Rear corner skin of a van, between side panel and tail opening.

- Datum: an upright axis at the corner's centre, with z from the road.
- The skin must continue the side's section round a quarter turn about this axis. Its outer radius is 335 at z 751, 299 at z 1,180 and 169 at z 1,823. Above that it rolls inward on a 135 mm arc.
- The roof panel meets it at z 1,902; the bumper's top edge is at z 563.
- On the middle line a tail lamp is held by M6 screws from inside at z 1,017 and z 1,326. A 5 mm lead passes at z 1,170.
- Rear door hinges are welded on outside at z 760 and z 1,600, with shelves behind them that carry their load.
- One shape should serve both sides.
- Weather and road salt. 4,000 a year.

The surface curves in both directions, so it has to be drawn. I use 0.8 mm DC01; a trial draw must show that it takes this shape without tearing. The double curvature stiffens the thin sheet, and the hinge load goes into the shelves behind it.

The panel spans exactly 90° and is symmetric about its middle line, as are its holes. The same pressing therefore fits left and right, and one die makes all 4,000.

The press works along that middle line. The two long edges then lie at 45° to the stroke and nothing is undercut. The panel runs from z 567, which leaves a 4 mm gap over the bumper, up to the roof seam.

The lamp's screws get 7 mm holes. The lead has a 14 mm hole at z 1,170, behind the lamp, where spray does not reach it directly. In a bare hole the edge of the 0.8 mm sheet could chafe the 5 mm lead, and water that creeps behind the lamp could run in. So a rubber sealing grommet for a 14 mm hole and one 5 mm lead goes in from inside before the lead is fitted. Its flange is stuck to the inner face with sealant, and its neck ends flush with the outer face, because the lamp lies close on the skin there.

The model, in CadQuery:

```python
"""Corner panel."""

import math
import cadquery as cq


def sin(degrees):
    return math.sin(math.radians(degrees))


def cos(degrees):
    return math.cos(math.radians(degrees))


SKIN = 0.8
SIDE_FOOT, SIDE_LEAN, SIDE_ARCS = (950, 250), -8, [(3600, 0), (2600, 9.5), (9400, 13.5), (135, 90)]
TAIL_Y = 650


def side_point(lean, depth=0):
    (y, z), start = SIDE_FOOT, SIDE_LEAN
    for radius, end in SIDE_ARCS:
        stop = min(lean, end)
        y, z, start = y + radius * (cos(stop) - cos(start)), z + radius * (sin(stop) - sin(start)), stop
    return y - depth * cos(lean), z - depth * sin(lean)


def side_lean(z, depth=0):
    """The lean of the side where it is this high."""
    low, high = SIDE_LEAN, 90
    for _ in range(50):
        middle = (low + high) / 2
        low, high = (middle, high) if side_point(middle, depth)[1] < z else (low, middle)
    return low


def side_line(depth, low, high):
    """The side between two heights: its first point, then the middle and end of each arc."""
    first, last = side_lean(low, depth), side_lean(high, depth)
    leans = [first, *(end for _, end in SIDE_ARCS if first < end < last), last]
    return [side_point(first, depth), *(p for a, b in zip(leans, leans[1:]) for p in (side_point((a + b) / 2, depth), side_point(b, depth)))]


EAVE = 1902
TAIL_LOW = 567
MID_RAIL_Z = 1170
ROOT_GAP = 0.17  # where two skins are welded edge to edge
SIDE_TOP = EAVE - ROOT_GAP
LEAD_HOLE = 14  # takes a sealing grommet, put in from inside
TAIL_LAMP_LOW, TAIL_LAMP_HIGH = 947, 1396


def corner_slab(outer, inner, turn=90):
    """The tail's corner about the origin, half to each side of +Y."""
    outside = side_line(outer, TAIL_LOW, SIDE_TOP)
    inside = side_line(inner, TAIL_LOW, SIDE_TOP)[::-1]
    section = cq.Workplane("YZ", origin=(0, -TAIL_Y, 0)).moveTo(*outside[0])
    for middle, end in zip(outside[1::2], outside[2::2]):
        section = section.threePointArc(middle, end)
    section = section.lineTo(*inside[0])
    for middle, end in zip(inside[1::2], inside[2::2]):
        section = section.threePointArc(middle, end)
    return section.close().revolve(turn, (TAIL_Y, 0), (TAIL_Y, 1)).rotate((0, 0, 0), (0, 0, 1), -turn / 2)


def on_corner(z):
    """A place on the middle of the corner: Z out of the skin."""
    lean = side_lean(z)
    y, z = side_point(lean)
    return cq.Plane(origin=(0, y - TAIL_Y, z), xDir=(1, 0, 0), normal=(0, cos(lean), sin(lean)))


TAIL_LAMP_SCREWS = [on_corner(TAIL_LAMP_LOW + 70), on_corner(TAIL_LAMP_HIGH - 70)]


def make_corner_panel():
    part = corner_slab(0, SKIN)
    for at, diameter in [*((at, 7) for at in TAIL_LAMP_SCREWS), (on_corner(MID_RAIL_Z), LEAD_HOLE)]:
        part = part.cut(cq.Workplane(at).circle(diameter / 2).extrude(6, both=True))
    return part


result = make_corner_panel()
```
